Please design the left rear post of a wall-standing book bay, 2,000 a year, for dry rooms.

Datum: post centreline x = 0 (+x into the bay), front face y = 0 (+y rearward), foot's top z = 0.

- Foot: tube 40 wide, corners R5, running front to rear and ending at y = 64.
- Top: a 3 mm cap must finish at z = 1,605.
- Shelf brackets, up to 2 mm thick, hang at x = 8; a next bay's may hang at x = -8. Their hooks are 14 high, notched 2.4 for the wall, and drop 5. Seats every 25.4, from z = 6 to 1,580.8.
- Rails butt at x = 20, with M6 screws at (y, z) = (18, 45), (42, 23), (42, 67), (18, 1,560), (42, 1,538), (42, 1,582).
- Brace hooks, 5 and 4 mm wire, pull 410 N on edges at (30, 132), upward, and (38, 1,017), downward.

Load: five shelves, 313 N each, 113 ahead of the front face.

The shelves bend the post forward by 5 x 313 N x 143 mm = 224 N m. Stock S355 tube, 40 x 60 x 2 mm, has about 5,400 mm³ left after slotting, so it sees 41 MPa. With a next bay's five shelves on the outer row as well, loaded alike, the moment is 448 N m and the stress 83 MPa, still under a quarter of the steel's 355 MPa yield strength. The 2 mm wall suits the hooks' 2.4 mm notch with room for paint, and the 60 mm depth leaves 4 mm of foot behind for a weld.

The tube is sawn to give 1,602 mm above the foot. Its lower end is coped, and the side walls reach 2 mm down over the foot's rounded corners, where a square cut would leave a wider gap to weld.

Two rows of 63 slots, 3 x 16 mm, take the 14 mm hooks. Their round ends centre a loaded hook. The inside can't be reached, so the rail screws get 9.2 mm holes for M6 blind rivet nuts. The brace holes are 10 x 20 mm, tall enough to feed in a bent hook before it settles on its edge. Only the inner face is pierced for rails and braces.

The model, in CadQuery:

```python
"""Left upright. Stock tube; the foot's top lies on z = 0."""

import cadquery as cq

HEIGHT = 1690
TUBE_W, TUBE_D, TUBE_R = 40, 60, 5  # section of uprights and feet
WALL = 2
FOOT_Z = 25  # underside of the feet
COPE = 2  # the upright's sides reach down over the foot's corners
PLATE = 3  # the uprights' caps and the rails' ends
POST_Z = FOOT_Z + TUBE_D
POST_L = HEIGHT - PLATE - POST_Z
SLOT_W, SLOT_L = 3, 16
SLOT_Z, SLOT_PITCH, SLOT_COUNT, SLOT_ROWS = 91, 25.4, 63, 16
SLOT_ZS = [SLOT_Z + k * SLOT_PITCH for k in range(SLOT_COUNT)]  # lower ends
RAIL_ZS = (130, 1645)
RAIL_SCREWS = [(18, 0), (42, -22), (42, 22)]  # y, and z from the rail's middle: a triangle holds the side frame square
NUT_HOLE = 9.2
ANCHOR_W, ANCHOR_L, ANCHOR_LOW, ANCHOR_HIGH = 10, 20, 207, 1112  # holes in the uprights' inner faces
ROD_R = 8


def post_holes(side):
    """(y, z) of the rivet nuts' holes and of the brace anchors in an upright's inner face."""
    nuts = [(y, rail + z - POST_Z) for rail in RAIL_ZS for y, z in RAIL_SCREWS]
    anchors = [(TUBE_D / 2, ANCHOR_LOW - POST_Z), (TUBE_D / 2 - side * ROD_R, ANCHOR_HIGH - POST_Z)]
    return nuts, anchors


side = -1

nuts, anchors = post_holes(side)
upright = (
    cq.Workplane("XY", origin=(0, TUBE_D / 2, -COPE))
    .rect(TUBE_W, TUBE_D)
    .extrude(COPE + POST_L)
    .edges("|Z")
    .fillet(TUBE_R)
    .faces("<Z or >Z")
    .shell(-WALL)
)
foot = (
    cq.Workplane("XZ", origin=(0, 0, -TUBE_D / 2))
    .rect(TUBE_W, TUBE_D)
    .extrude(-TUBE_D)
    .edges("|Y")
    .fillet(TUBE_R)
)
inner_holes = (
    cq.Workplane("YZ")
    .pushPoints(nuts)
    .circle(NUT_HOLE / 2)
    .pushPoints(anchors)
    .slot2D(ANCHOR_L, ANCHOR_W, 90)
    .extrude(-side * TUBE_W / 2)
)
slots = (
    cq.Workplane("XZ", origin=(0, 0, (SLOT_ZS[0] + SLOT_ZS[-1] + SLOT_L) / 2 - POST_Z))
    .rarray(SLOT_ROWS, SLOT_PITCH, 2, SLOT_COUNT)
    .slot2D(SLOT_L, SLOT_W, 90)
    .extrude(-2 * WALL)
)

result = upright.cut(foot).cut(inner_holes).cut(slots)
```
